A small underwater robot is brought level, and almost weightless in water, by blocks on its side rails. Design the block.

- Each should pull down with 2.5 to 3.2 N in fresh water.
- It sits against a 3 mm wall of anodised aluminium, which also carries a zinc anode, and is held by two stainless M5 × 12 screws through the wall, 25 mm apart on a horizontal line.
- Free room, centred on the screws: 55 mm along the wall, 45 mm high, 26 mm deep from the wall. A foam float lies behind.
- It stays in fresh or salt water for years and is moved by hand along the rail during trimming.
- 60 a year.

The room is small, so the metal must be dense; it must also survive salt water uncoated and hold a thread that is used often. Stainless steel 316 does all three, while lead would need a coating and inserts. Stainless screws can seize in it when dry, so they go in with fresh medium threadlocker each time, which also keeps them from working loose. In salt water the steel would eat into the aluminium wherever the anodising is scratched; the zinc anode protects the wall, as long as it has metal contact with it. Anodising insulates, so it must be ground off where the anode sits.

A piece of flat bar 35 × 25 mm, sawn 46 mm long, weighs 46 × 35 × 25 × 0.008 = 322 g. It displaces 40 g of water, so it pulls with 2.8 N. At 25 mm deep it stays 1 mm clear of the float.

Two blind M5 threads, 25 mm apart, go 15 mm into the face on the wall. The screws reach 9 mm in, so they never bottom. The long edges are rounded by 1 mm for the hands. Sawing, drilling and tapping are all it takes; the block is then tumbled and passivated.

The part in CadQuery (millimetres):

```python
"""Trim weight. The origin lies on the wall, midway between the screws: x runs along the wall, y up it and z away from it."""

import math
import cadquery as cq

PITCH = {2: 0.4, 3: 0.5, 4: 0.7, 5: 0.8, 6: 1.0, 8: 1.25, 10: 1.5, 20: 1.5}
FRAME_THREAD = 15
RAIL_PITCH = 25
WEIGHT = (46, 35, 25)
SIDES = (1, -1)


def tan(degrees):
    return math.tan(math.radians(degrees))


WEIGHT_HOLES = [(s * RAIL_PITCH / 2, 0) for s in SIDES]


def drilled(body, places, diameter, depth):
    return body.cut(
        cq.Workplane("XY").pushPoints(places).circle(diameter / 2).extrude(depth)
    )


def blind(body, places, diameter, depth):
    """Holes that end in the drill's point."""
    point = cq.Solid.makeCone(
        diameter / 2, 0, diameter / 2 * tan(31), pnt=cq.Vector(0, 0, depth)
    )
    return drilled(body, places, diameter, depth).cut(
        cq.Workplane("XY").pushPoints(places).eachpoint(lambda loc: point.moved(loc))
    )


def tapped(body, places, size, depth):
    """Blind threads; the tap drill goes three pitches deeper."""
    body = drilled(body, places, size, depth)
    return blind(body, places, size - PITCH[size], depth + 3 * PITCH[size])


part = (
    cq.Workplane("XY")
    .box(*WEIGHT, centered=(True, True, False))
    .edges("|X")
    .fillet(1)
)
result = tapped(part, WEIGHT_HOLES, 5, FRAME_THREAD)
```
